Body of a pneumatic three-jaw gripper: it guides the jaws and forms the cylinder. Heights in mm from the finger faces, angles from jaw 1.

- Jaws at 0/120/240°, travel 6 outward: 12 wide, 15.2 high, radius 6–34.3 closed; three 14° ribs a side at heights 7, 10.25, 13.5, 18 across. Tilt 17.4 N·m each.
- Wedge: arms 9.4 wide, radius 20, top at 18.2; stem 14.
- Piston: bore 45, underside travels 29.3–21.3, seal never below 22.5. 8 bar.
- Cover at 38.5: O-ring 46 × 1; M3 at radius 27.5, ±26° and ±147°; dowels 4 at radius 28, 80° and −90°; closing air at radius 27.5, 164°.
- M5 from below: radius 28, 60/180/300°.
- Magnetic switches, 4 mm: radius 27.8, ±40°.
- Switch clamps, 20 × 11: radius 27.6, height 26.5, M2.5 at ±6.6; 8 mm barrels at radius 32.4, down to height 17.
- Centre cover: 25.8 × 1.5, M2.5 at radius 10, 60/180/300°.
- Dry workshop; 400 yearly.

Guides and cylinder have to stay square to each other, so I make them from one piece of 7075, turned, then milled from both ends and the sides. Hard anodising gives the guides a wearing surface.

The grooves are 18.4 mm across for ribs of 18, so the jaw bears on the flanks and not on the tips. With 25 mm engaged and all ribs sharing, the tilt gives about 9.4 MPa.

A boss on the cylinder floor holds the stem's guide ring and seal. Its bore is 14.2, so no metal touches the stem. At the top, a 20° ramp leads the piston's seal into the bore.

The closing air runs down the wall in a hole slanted inward by 8°. It enters through a slit 1.2 mm high at the floor, whose top lies at 22, below the seal's lowest edge. Below the cover's seal seat, the cylinder wall is thinnest at the ends of the clamp screws' holes, 1.2 mm. Even a whole ring that thin would carry only 0.8 × 22.5 / 1.2 = 15 MPa at 8 bar.

The model, in build123d:

```python
"""Housing."""

from math import cos, hypot, radians, sin, tan
from build123d import *

PITCH = {2: 0.4, 2.5: 0.45, 3: 0.5, 4: 0.7, 5: 0.8, 6: 1}
TAP_DRILL = {2: 1.6, 2.5: 2.05, 3: 2.5, 4: 3.3, 5: 4.2, 6: 5}
CLEARANCE = {2: 2.2, 2.5: 2.8, 3: 3.4, 4: 4.5, 5: 5.5, 6: 6.6}
RUN_OUT = 1.6  # pitches of drilled hole beyond a blind thread
AIR_D = 2.5  # air passages
PORT_SEAT_D = 5
SEAT_DEEP = 0.75
PLUG_THREAD = 6.4
DOWEL_PRESS_D = 3.98
DOWEL_R = 28
DOWEL_ANGLES = (80, -90)
EDGE = 0.4
MOUTH = 0.3
WEAR_T = 1.55
BORE_D = 45
STEM_D = 14
LOBES, FLATS = (0, 120, 240), (60, 180, 300)  # jaw 1 lies along the gripper's own x
HEAD_D, BODY_D = 76, 65
FACE_Z, LEDGE_Z, BAND_Z, HOUSING_Z = 0.8, 14.7, 20.5, 38.5
HEAD_FLAT, BAND_FLAT, BODY_FLAT = 28.5, 32.7, 30.5
BEVEL_H, BEVEL_ANGLE = 3.2, 30
MOUNT_R = 28
MOUNT_POCKET_D = 10
SCALLOP_AT, SCALLOP_D = (29.8, -9.4), 9  # in the flat at 60 degrees
PUSHER_R, PUSHER_D, PUSHER_DEEP = 17.5, 6.6, 10  # guide holes for the optional sprung pusher
SLOT_W, SLOT_Z = 12.1, 15.45
RIB_Z, RIB_PITCH, RIB_COUNT, RIB_FLANK = 7, 3.25, 3, 14
RIB_LEVELS = [RIB_Z + k * RIB_PITCH for k in range(RIB_COUNT)]
GROOVE_ROOT, GROOVE_SPAN = 2.4, 18.4
CAM_WAY_W, CAM_WAY_Z = 6.8, 17
HOOK_WAY_W, HOOK_WAY_R, HOOK_WAY_Z, HOOK_WAY_CORNER, CENTRE_D = 10, 21.5, 18.4, 2.2, 15.2
FLOOR_Z, GUIDE_D, GUIDE_Z, GUIDE_BORE_D = 20.8, 21, 26.8, 14.2  # the stem's guide stands on the floor; only its ring touches the stem
STEM_RING_D, STEM_RING_W, STEM_RING_Z = STEM_D + 2 * WEAR_T, 4, 21.2
STEM_GROOVE_D = 16.4
STEM_GROOVE_W = 2
STEM_SEAL_Z = 25
RAMP_Z, RAMP_H, RAMP_ANGLE = HOUSING_Z - SEAT_DEEP, 1.5, 20  # leads the piston's seal into the bore
RAMP_D = BORE_D + 2 * RAMP_H * tan(radians(RAMP_ANGLE))
COVER_SEAT_D = 48.4
NOTCH_R, NOTCH_D = 32.7, 12  # way for an inductive switch
RECESS_W, RECESS_Z, RECESS_FLOOR, RECESS_CORNER = 24.6, 33, 27.6, 2.2
BARREL_HOLE_D = 8.4
DUST_Y, DUST_Z, DUST_SPOT_D, DUST_SPOT_R, DUST_THREAD = 8, 17.9, 4.4, 36.3, 4  # M2.5 for the optional dust cover
C_ANGLES, C_R, C_D, C_MOUTH, C_END_Z = (40, -40), 27.8, 4.2, 3.2, 7.5  # C-slots for 4 mm magnetic switches
C_ENTRY_D = 4.6
PURGE_FLAT, PURGE_Y, PURGE_Z, PURGE_DEEP = 300, -6.2, 17.6, 24.5
PORT_ANGLE, PORT_FLAT, PORT_FLAT_W, CLOSE_Z, OPEN_Z = 196, 32.2, 9, 23.3, 34.5  # M5 side ports
PORT_FLAT_Z = CLOSE_Z - PORT_FLAT_W / 2
PORT_HOLE_D, PORT_HOLE_Z, FLUTE_D, FLUTE_DEEP, FLUTE_Z = 2, 35.5, 8, 0.5, 35.8  # the opening port ends in a flute, clear of the passing seal
FEED_ANGLE, FEED_R, FEED_SLANT, FEED_L = 164, 27.5, 8, 16.5  # closing air down the cylinder wall
INLET_R, INLET_D, INLET_H = 20, 11, 1.2  # closing air enters by slits at the floor, below the seal's travel
COVER_SCREW_R, COVER_SCREW_ANGLES, COVER_THREAD = 27.5, (26, -26, 147, -147), 5.6
DOWEL_HOLE = 7
LID_T = 1.5
LID_RECESS_D = 26.4
LID_SCREW_R = 10
LID_THREAD = 4.2
CLAMP_T = 4.6
CLAMP_Z = 26.5
CLAMP_SCREW_Y = 6.6
CLAMP_THREAD = 3.8
CLAMP_PINCH = 0.2
CLAMP_R = RECESS_FLOOR + CLAMP_T
BARREL_R = CLAMP_R + CLAMP_PINCH
UP, DOWN = (Align.CENTER, Align.CENTER, Align.MIN), (Align.CENTER, Align.CENTER, Align.MAX)
FAR = 120  # longer than any piece


def polar(r, angle):
    return r * cos(radians(angle)), r * sin(radians(angle))


def turned(point, angle):
    c, s = polar(1, angle)
    return point[0] * c - point[1] * s, point[0] * s + point[1] * c


def radial(angle, r, y=0, z=0):
    """A place whose z points outward at that angle; its x is level and its y points up."""
    return Rot(0, 0, angle) * Plane((r, y, z), (0, 1, 0), (1, 0, 0)).location


def under(x, y, z):
    """A place whose z points down."""
    return Location((x, y, z), (180, 0, 0))


CLOSE_FEED = polar(FEED_R, FEED_ANGLE)
FEED = Pos(*CLOSE_FEED, HOUSING_Z - SEAT_DEEP) * Rot(0, 0, FEED_ANGLE) * Rot(0, FEED_SLANT, 0)
INLETS = [polar(INLET_R, a) for a in (FEED_ANGLE, PORT_ANGLE)]
FLUTE = polar(BORE_D / 2 + FLUTE_DEEP - FLUTE_D / 2, PORT_ANGLE)
MOUNTS = [polar(MOUNT_R, a) for a in FLATS]
DOWELS = [polar(DOWEL_R, a) for a in DOWEL_ANGLES]
COVER_SCREWS = [polar(COVER_SCREW_R, a) for a in COVER_SCREW_ANGLES]
LID_SCREWS = [polar(LID_SCREW_R, a) for a in FLATS]
SIDE_PORTS = [radial(PORT_ANGLE, PORT_FLAT, 0, z) for z in (CLOSE_Z, OPEN_Z)]


def drilled_depth(d, deep):
    return deep + RUN_OUT * PITCH[d]


def tapped(d, deep):
    """A blind tapped hole that runs down from z = 0."""
    with BuildPart() as hole:
        Cylinder(d / 2, deep, align=DOWN)
        Cylinder(TAP_DRILL[d] / 2, drilled_depth(d, deep), align=DOWN)
    return hole.part


def sink(d, deep):
    """A round cut that runs down from z = 0."""
    with BuildPart() as hole:
        Cylinder(d / 2, deep, align=DOWN)
    return hole.part


def lead_in(d, size=EDGE):
    """The chamfer at the mouth of a hole that runs down from z = 0."""
    with BuildPart() as mouth:
        Cone(d / 2, d / 2 + size, size, align=DOWN)
    return mouth.part


def reamed(d, deep):
    """A fitting hole with its lead-in, which runs down from z = 0."""
    with BuildPart() as hole:
        Cylinder(d / 2, deep, align=DOWN)
        add(lead_in(d, MOUTH))
    return hole.part


def head_outline(flat):
    with BuildSketch() as outline:
        Circle(HEAD_D / 2)
        RegularPolygon(flat, 3, major_radius=False, mode=Mode.INTERSECT)
    return outline.sketch


def body_outline():
    with BuildSketch() as outline:
        Circle(BODY_D / 2)
        RegularPolygon(BODY_FLAT, 3, major_radius=False, rotation=60, mode=Mode.INTERSECT)
        with PolarLocations(NOTCH_R, len(LOBES)):
            Circle(NOTCH_D / 2, mode=Mode.SUBTRACT)
    return outline.sketch


def open_slots(angles, r, width):
    """Round-ended slots that run outward from radius r."""
    with BuildSketch() as slots:
        for angle in angles:
            with Locations(Rot(0, 0, angle) * Pos(r + width / 2, 0)):
                SlotCenterToCenter(width, width)
    return slots.sketch


def flank(y, play=0):
    """Half the height of a guide groove, y from the jaw's middle; less the play, that of a rib."""
    return GROOVE_ROOT / 2 - (y - SLOT_W / 2) * tan(radians(RIB_FLANK)) - play


def guide_points(width, root, span, top, play=0):
    """Corners (y, z) of the multi-tooth section: three trapezoidal ribs on each side."""
    side = [(width / 2, 0)]
    for z in RIB_LEVELS:
        foot = width if z == RIB_Z else root
        side += [(y / 2, z + way * flank(y / 2, play)) for y, way in ((foot, -1), (span, -1), (span, 1), (root, 1))]
    side.append((root / 2, top))
    return side + [(-y, z) for y, z in reversed(side)]


def port_flat_outline():
    with BuildSketch() as outline:
        with Locations(Rot(0, 0, PORT_ANGLE) * Pos(PORT_FLAT, 0)):
            RectangleRounded(2 * PORT_FLAT_W, 2 * PORT_FLAT_W, PORT_FLAT_W / 2, align=(Align.MIN, Align.CENTER))
    return outline.sketch


def hook_way_outline():
    with BuildSketch() as way:
        with PolarLocations(HOOK_WAY_R / 2, len(LOBES)):
            Rectangle(HOOK_WAY_R, HOOK_WAY_W)
        fillet([v for v in way.vertices() if hypot(v.X, v.Y) > HOOK_WAY_R], HOOK_WAY_CORNER)
        Circle(CENTRE_D / 2)
    return way.sketch


bevel = BEVEL_H * tan(radians(BEVEL_ANGLE))
with BuildPart() as housing:
    extrude(Pos(0, 0, FACE_Z) * head_outline(HEAD_FLAT), LEDGE_Z - FACE_Z)
    chamfer(housing.edges().group_by(Axis.Z)[0].filter_by(GeomType.CIRCLE), EDGE)
    extrude(Pos(0, 0, LEDGE_Z) * head_outline(BAND_FLAT), BAND_Z - LEDGE_Z)
    extrude(Pos(0, 0, BAND_Z) * body_outline(), HOUSING_Z - BAND_Z)

    # bevels, screw pockets and holes between the jaws
    for angle in FLATS:
        with BuildSketch(Plane.XZ.rotated((0, 0, angle))):
            Polygon((HEAD_FLAT - bevel, FACE_Z), (HEAD_FLAT, FACE_Z), (HEAD_FLAT, FACE_Z + BEVEL_H), align=None)
        extrude(amount=HEAD_D / 2, both=True, mode=Mode.SUBTRACT)
    extrude(open_slots(FLATS, MOUNT_R, MOUNT_POCKET_D), LEDGE_Z, mode=Mode.SUBTRACT)
    with Locations(turned(SCALLOP_AT, FLATS[0])):
        Cylinder(SCALLOP_D / 2, LEDGE_Z, align=UP, mode=Mode.SUBTRACT)
    with Locations(*MOUNTS):
        Cylinder(CLEARANCE[5] / 2, FAR, mode=Mode.SUBTRACT)
    with Locations(*[under(*polar(PUSHER_R, a), FACE_Z) for a in FLATS]):
        add(sink(PUSHER_D, PUSHER_DEEP), mode=Mode.SUBTRACT)
    with Locations(under(0, 0, FACE_Z)):
        add(sink(LID_RECESS_D, LID_T), mode=Mode.SUBTRACT)
    with Locations(*[under(*p, FACE_Z + LID_T) for p in LID_SCREWS]):
        add(tapped(2.5, LID_THREAD), mode=Mode.SUBTRACT)

    # multi-tooth guides, with the ways for cams and wedge above them
    for angle in LOBES:
        with BuildSketch(Plane(radial(angle, 0))):
            Polygon(*guide_points(SLOT_W, SLOT_W, GROOVE_SPAN, SLOT_Z), align=None)
            Rectangle(CAM_WAY_W, CAM_WAY_Z, align=(Align.CENTER, Align.MIN))
            with Locations((0, FACE_Z)):  # the slot's broken edges
                Trapezoid(SLOT_W + 2 * MOUTH, MOUTH, 45, align=(Align.CENTER, Align.MIN))
        extrude(amount=HEAD_D, mode=Mode.SUBTRACT)
    extrude(hook_way_outline(), HOOK_WAY_Z, mode=Mode.SUBTRACT)

    # cylinder, stem guide and seal seats
    with BuildSketch(Plane.XZ):
        Polygon((0, HOUSING_Z), (COVER_SEAT_D / 2, HOUSING_Z), (COVER_SEAT_D / 2, RAMP_Z), (RAMP_D / 2, RAMP_Z), (BORE_D / 2, RAMP_Z - RAMP_H),
                (BORE_D / 2, FLOOR_Z), (GUIDE_D / 2, FLOOR_Z), (GUIDE_D / 2, GUIDE_Z), (0, GUIDE_Z), align=None)
    revolve(axis=Axis.Z, mode=Mode.SUBTRACT)
    with Locations(under(0, 0, HOOK_WAY_Z)):
        add(reamed(GUIDE_BORE_D, GUIDE_Z - HOOK_WAY_Z), mode=Mode.SUBTRACT)
    with Locations((0, 0, STEM_RING_Z)):
        Cylinder(STEM_RING_D / 2, STEM_RING_W, mode=Mode.SUBTRACT)
    with Locations((0, 0, STEM_SEAL_Z)):
        Cylinder(STEM_GROOVE_D / 2, STEM_GROOVE_W, mode=Mode.SUBTRACT)
    with Locations(*[(*p, HOUSING_Z) for p in COVER_SCREWS]):
        add(tapped(3, COVER_THREAD), mode=Mode.SUBTRACT)
    with Locations(*[(*p, HOUSING_Z) for p in DOWELS]):
        add(reamed(DOWEL_PRESS_D, DOWEL_HOLE), mode=Mode.SUBTRACT)

    # over each jaw: recess for the sensor clamp, hole for the barrel, threads for a dust cover
    for angle in LOBES:
        with BuildSketch(Plane(radial(angle, RECESS_FLOOR, 0, BAND_Z))):
            RectangleRounded(RECESS_W, RECESS_Z - BAND_Z, RECESS_CORNER, align=(Align.CENTER, Align.MIN))
        extrude(amount=CLAMP_T * 2, mode=Mode.SUBTRACT)
        with BuildSketch(Plane(radial(angle, DUST_SPOT_R, 0, DUST_Z + DUST_SPOT_D / 2))):
            with Locations((DUST_Y, 0), (-DUST_Y, 0)):
                SlotCenterToCenter(DUST_SPOT_D, DUST_SPOT_D, rotation=90)
        extrude(amount=CLAMP_T, mode=Mode.SUBTRACT)
    with Locations(*[(*polar(BARREL_R, a), BAND_Z) for a in LOBES]):
        add(sink(BARREL_HOLE_D, BAND_Z - LEDGE_Z), mode=Mode.SUBTRACT)
    with Locations(*[radial(a, RECESS_FLOOR, y, CLAMP_Z) for a in LOBES for y in (CLAMP_SCREW_Y, -CLAMP_SCREW_Y)]):
        add(tapped(2.5, CLAMP_THREAD), mode=Mode.SUBTRACT)
    with Locations(*[radial(a, DUST_SPOT_R, y, DUST_Z) for a in LOBES for y in (DUST_Y, -DUST_Y)]):
        add(tapped(2.5, DUST_THREAD), mode=Mode.SUBTRACT)
        add(lead_in(2.5), mode=Mode.SUBTRACT)

    # C-slots, each ending in a round entry
    for angle in C_ANGLES:
        with BuildSketch(Plane.XY.offset(C_END_Z).rotated((0, 0, angle))):
            with Locations((C_R, 0)):
                Circle(C_D / 2)
                Rectangle(HEAD_D / 2 - C_R, C_MOUTH, align=(Align.MIN, Align.CENTER))
        extrude(amount=HOUSING_Z, mode=Mode.SUBTRACT)
        with Locations(radial(angle, HEAD_D / 2, 0, C_END_Z)):
            add(sink(C_ENTRY_D, HEAD_D / 2 - C_R + C_ENTRY_D / 2), mode=Mode.SUBTRACT)

    # air: side ports, the direct feed to the closing room, the purge port
    extrude(Pos(0, 0, PORT_FLAT_Z) * port_flat_outline(), HOUSING_Z, mode=Mode.SUBTRACT)
    with Locations(*SIDE_PORTS):
        add(tapped(5, PLUG_THREAD), mode=Mode.SUBTRACT)
    with Locations(radial(PORT_ANGLE, PORT_FLAT, 0, PORT_HOLE_Z)):
        add(sink(PORT_HOLE_D, PORT_FLAT - BORE_D / 2 + 1), mode=Mode.SUBTRACT)
    with Locations((*FLUTE, FLUTE_Z)):
        Sphere(FLUTE_D / 2, mode=Mode.SUBTRACT)
        Cylinder(FLUTE_D / 2, FLUTE_D, align=UP, mode=Mode.SUBTRACT)
    with Locations(*[(*p, FLOOR_Z) for p in INLETS]):
        Cylinder(INLET_D / 2, INLET_H, align=UP, mode=Mode.SUBTRACT)
    with Locations((*CLOSE_FEED, HOUSING_Z)):
        add(sink(PORT_SEAT_D, SEAT_DEEP), mode=Mode.SUBTRACT)
    with Locations(FEED):
        Cylinder(AIR_D / 2, 2 * FEED_L, mode=Mode.SUBTRACT)
        with Locations((0, 0, -FEED_L)):
            Cone(0, AIR_D / 2, 0.3 * AIR_D, align=DOWN, mode=Mode.SUBTRACT)  # the drill's point
    with Locations(radial(PURGE_FLAT, BAND_FLAT, PURGE_Y, PURGE_Z)):
        add(tapped(5, PLUG_THREAD), mode=Mode.SUBTRACT)
        add(sink(AIR_D, PURGE_DEEP), mode=Mode.SUBTRACT)

result = housing.part
```
